- A sheet folder's folding beam hangs on one pin at each end and swings 135°, about twice a minute.
- Datum: the outer face of the frame's head plate, measured inward. A greased bronze bush, bore 70, lies from 0 to 42.5. The beam's two arms, bored 70, lie from 46 to 76 and from 134 to 164.
- The pin turns with the arms. An M12 set screw in each arm, at 61 and 149, holds it.
- It goes in from outside, once the beam is hung.
- At the left end it also drives an angle encoder. The coupling has a 10 mm bore, 12 deep, starting 3.5 outside the plate. One design should serve both ends.
- Load: 85 kN from the cylinder and 32 kN from the sheet, together 117 kN at most.
- 120 a year.

This pin is held in two arms and overhangs into the bush, so bending governs. From the bush's middle to the outer arm's middle is 40 mm: 117 × 0.04 = 4.7 kNm. On 70 mm, less the flat there, that is about 145 MPa, which C45 bears easily. The bronze sees about 117,000 / (70 × 37) = 45 MPa beside its grease groove.

It is turned from bar with stock left on, hardened only where it runs in the bush, and ground 0.06 under 70. The rest stays tough.

The body is 164 long. It stands 2 proud of the head plate and ends 2 short of the inner arm's face. Two flats, 16 wide and 3 deep, take the set screws. They stop the pin from turning or creeping out, and a burr raised by a screw stays below the surface, so it can't jam the pin when that is drawn. For a puller, its outer face has two M10 holes, 24 deep, one 22 to each side of the stub's axis. Without them there would be nothing to hold: the pin stands only 2 proud, and a pull on the smooth stub would spoil it for the encoder. The holes leave 8 mm of steel under the surface that runs in the bush.

A 10 mm stub, 12 long, is turned on the outer end for the encoder. Both pins have it, which saves a second part.

The part in build123d (millimetres):

```python
"""Pivot pin. z = 0 lies midway between the arms, 105 inside the head plate's outer face, and z runs outward."""

from build123d import *

def mid(span):
    return (span[0] + span[1]) / 2


def wide(span):
    return span[1] - span[0]


RUN = 0.06  # running clearance, off the shaft
HEAD_X = (1755, 1795)
CYLINDER_X = 1690  # plane of both cylinders of an end
ARM_T, ARM_OFFSET = 30, 44  # each side of the cylinders' plane
FOLD_HALF = CYLINDER_X - ARM_OFFSET - ARM_T / 2
PIVOT_PIN = 70
PIVOT_FLAT = 32
PIVOT_X = (FOLD_HALF + 2, HEAD_X[1] + 2)
PIVOT_STUB = (10, 12)  # for the encoder's coupling
PULLER_HOLE, PULLER_OFFSET = (10, 24), 22  # two M10 in the outer face: size and depth, and distance from the axis
FLAT_W = 16


def block(xs, ys, zs, mode=Mode.ADD):
    """A box between three spans, in the part that is being built."""
    with Locations((mid(xs), mid(ys), mid(zs))):
        Box(abs(wide(xs)), abs(wide(ys)), abs(wide(zs)), mode=mode)


def outline(*corners):
    with BuildSketch() as shape:
        Polygon(*corners, align=None)
    return shape.sketch


def lathe(*corners):
    """Half section (radius, z) of a turned piece."""
    return Plane.XZ * outline(*corners)


def shaft(d, z0, z1, edge=1.5):
    """Half section of a plain pin with a lead-in at each end."""
    return lathe((0, z0), (d / 2 - edge, z0), (d / 2, z0 + edge), (d / 2, z1 - edge), (d / 2 - edge, z1), (0, z1))


def flats(places, radius):
    """Flats for set screws on the +x side of a pin."""
    for z in places:
        block((radius, 3 * radius), (-2 * radius, 2 * radius), (z - FLAT_W / 2, z + FLAT_W / 2), Mode.SUBTRACT)


inner, outer = (x - CYLINDER_X for x in PIVOT_X)
with BuildPart() as pin:
    revolve(shaft(PIVOT_PIN - RUN, inner, outer, 2), Axis.Z)
    revolve(shaft(PIVOT_STUB[0] - RUN / 2, outer - 1, outer + PIVOT_STUB[1], 0.5), Axis.Z)
    flats((-ARM_OFFSET, ARM_OFFSET), PIVOT_FLAT)
    with Locations((0, -PULLER_OFFSET, outer), (0, PULLER_OFFSET, outer)):
        Cylinder(PULLER_HOLE[0] / 2, PULLER_HOLE[1], align=(Align.CENTER, Align.CENTER, Align.MAX), mode=Mode.SUBTRACT)

result = pin.part
```
